- The user sets this stop by hand to end a syringe pump's delivery. The pusher runs against it, the motor stalls, and the pump pauses and sounds a buzzer.
- It sits on a hardened 6 mm h6 rod, on which the pusher slides, and can be set anywhere along the pusher's way.
- The pusher meets it with the end of an 8 mm bush round the rod.
- Out of use it parks against a fixed block, inside a 15.2 mm hole round the rod. The plate with that hole reaches up to 7 mm from the block; anything longer takes stroke from the pusher.
- In a stall the drive pushes with an estimated 570 N, still to be tested.
- The pump carries a 2 mm hex key with a 52 mm arm. Hand force should stay under 30 N.
- Spills, and wiping with water or 70% ethanol.
- 3,000 a year.

It must slide freely, then hold against about 570 N. I turn a plain ring from stainless bar, which stands ethanol and gives a set screw a steel thread.

The bore is reamed to 6.03 mm, so the ring slides on the rod without rocking much. It is 7 mm wide, as much as the plate takes up anyway, so the parked collar costs no stroke. At 14 mm outside it enters the plate's hole with 0.6 mm all round. That leaves a wall of 4 mm, enough for an M4 x 4 set screw that ends flush. The screw's tapped hole is in the middle of the width.

At 2 N m the screw presses with 2,000 / (0.2 x 4) = 2,500 N. With a friction of 0.15 on both sides of the rod it holds 750 N, to be tested on the hard rod. The key then needs about 40 N at 50 mm, which misses the 30 N limit and is about all that a 2 mm key stands. I accept that for a stop that is seldom moved.

The outer edges have 0.4 mm chamfers.

The part in CadQuery (millimetres):

```python
"""Stop collar."""

import cadquery as cq

ROD_BORE = 6.03
COLLAR_D = 14
COLLAR_W = 7
COLLAR_EDGE = 0.4

collar = (
    cq.Workplane("XY")
    .circle(COLLAR_D / 2)
    .extrude(COLLAR_W)
    .edges("%CIRCLE")
    .chamfer(COLLAR_EDGE)
    .faces(">Z")
    .workplane()
    .hole(ROD_BORE)
)

screw_hole = (
    cq.Workplane("XZ", origin=(0, 0, COLLAR_W / 2))
    .circle(2)
    .extrude(COLLAR_D)
)  # M4

result = collar.cut(screw_hole)
```
